- A walking aid's thigh lever is a tube that hangs from a forked elbow by a splay hinge. This piece joins tube and hinge.
- Datum: the hinge axis, running fore and aft; the lever hangs straight down from it.
- Fork: 9.1 mm free between the bush flanges, with a flat floor 7 mm above the axis.
- Hinge pin: 5.984 mm, must be fast in this piece.
- Splay must end at 10 degrees inward and 30 outward.
- Tube: 16.6 mm wide and 13.6 mm deep inside, corner radius 3.8 mm, coped at 10.2 mm radius round the hinge. A 3 mm cross pin sits 13 mm below the axis.
- A pull spring, 8.5 mm across, hooks on 30 mm below the axis and pulls with up to 5.7 N. A polyurethane sleeve, 13 mm outside and 10 mm bore, bonds to the lower end.
- Load: 15 N m bending fore and aft, reversing.
- Outdoor use; 6,000 a year.

The tube's inside sets the body: a 16.4 × 13.4 mm bar with rounded corners leaves 0.1 mm all round for adhesive. It runs to 34 mm below the hinge, which gives about 24 mm of bonded length, and the 3 mm pin backs up the bond.

The head is milled to a 9 mm tongue. Its root, 10.2 mm below the axis, sees 15 N m on about 215 mm³, or 70 MPa. That load reverses at every step, so I use 7075-T6 and a 2 mm root radius.

The bore is 5.96 mm for a press fit on the pin. Two flats on top, at 30 and 10 degrees, meet the fork's floor and are the splay stops, so no extra parts are needed. A 1 mm chamfer leads the tongue between the flanges.

A 10 mm well in the lower end, 10 mm deep, takes the spring's hook, which hangs on a 2 mm cross pin 29 mm below the axis. Only the tongue's two narrow edges, left and right, are painted, and only down to 5.5 mm below the axis, where the tube's side walls begin; all else is masked. The tongue has just 0.05 mm a side between the flanges, which a coat of paint can fill, and neither the adhesive nor the press fit may sit on paint. A thin conversion coat all over, put on first, guards the masked faces and gives the adhesive a sound ground.

The part in OpenSCAD (millimetres):

```openscad
// Knuckle.

$fn = 96;
eps = 0.01;

SPLAY_IN = 10;
SPLAY_OUT = 30;
PRESS = 0.02;

TONGUE_T = 9;
TONGUE_ROOT = 2;
TONGUE_LEAD = 1;
FORK_FLOOR = 7;
TONGUE_BORE = 5.96;
COPE_R = 10.2;
BAR = [16.4, 13.4, 3.7];
KNUCKLE_END = 34;
// pins: across, long, below the hinge
KNUCKLE_PIN = [3, 16, 13];
HOOK_PIN = [2, 16, 29];
SPRING_WELL = [10, 10];

function polar(radius, angle) = radius * [cos(angle), sin(angle)];

module rounded(width, height, radius) {
    offset(r = radius)
        square([width - 2 * radius, height - 2 * radius], center = true);
}

// A hole d across that runs depth along z and ends in the drill's point.
module drilled(d, depth, point = 118) {
    translate([0, 0, -eps])
        cylinder(d = d, h = depth + eps);
    translate([0, 0, depth - eps])
        cylinder(r1 = d / 2, r2 = 0, h = d / 2 * tan(90 - point / 2) + eps);
}

// The knuckle's head in x and z: two flats meet the fork's floor at the ends of the splay.
module tongue_outline() {
    radius = FORK_FLOOR - 0.03;
    half = BAR[0] / 2 + 1;
    p0 = polar(radius, 90 - SPLAY_OUT);
    p1 = polar(radius, 90 + SPLAY_IN);
    polygon(concat(
        [
            [half, p0[1] - (half - p0[0]) * tan(SPLAY_OUT)],
            [half, -KNUCKLE_END - 1],
            [-half, -KNUCKLE_END - 1],
            [-half, p1[1] - (half + p1[0]) * tan(SPLAY_IN)]
        ],
        [for (a = [SPLAY_IN : -2.5 : -SPLAY_OUT]) polar(radius, 90 + a)]
    ));
}

// The space beside the tongue in y and z, rounded at the root.
module flank() {
    root = [TONGUE_T / 2 + TONGUE_ROOT, -COPE_R + TONGUE_ROOT];
    polygon(concat(
        [for (a = [180 : 3.75 : 270]) root + polar(TONGUE_ROOT, a)],
        [
            [BAR[1], -COPE_R],
            [BAR[1], FORK_FLOOR],
            [TONGUE_T / 2 - TONGUE_LEAD, FORK_FLOOR],
            [TONGUE_T / 2, FORK_FLOOR - TONGUE_LEAD]
        ]
    ));
}

module knuckle_holes() {
    rotate([90, 0, 0])
        cylinder(d = TONGUE_BORE, h = TONGUE_T + 1, center = true);
    for (pin = [KNUCKLE_PIN, HOOK_PIN])
        translate([0, 0, -pin[2]])
            rotate([0, 90, 0])
                cylinder(d = pin[0] - PRESS, h = BAR[0] + 1, center = true);
    translate([0, 0, -KNUCKLE_END])
        drilled(SPRING_WELL[0], SPRING_WELL[1]);
}

module knuckle() {
    difference() {
        intersection() {
            translate([0, 0, -KNUCKLE_END])
                linear_extrude(KNUCKLE_END + FORK_FLOOR)
                    rounded(BAR[0], BAR[1], BAR[2]);
            rotate([90, 0, 0])
                linear_extrude(2 * BAR[1], center = true)
                    tongue_outline();
        }
        for (way = [0, 1])
            mirror([0, way, 0])
                rotate([90, 0, 90])
                    linear_extrude(2 * BAR[0], center = true)
                        flank();
        knuckle_holes();
    }
}

knuckle();
```
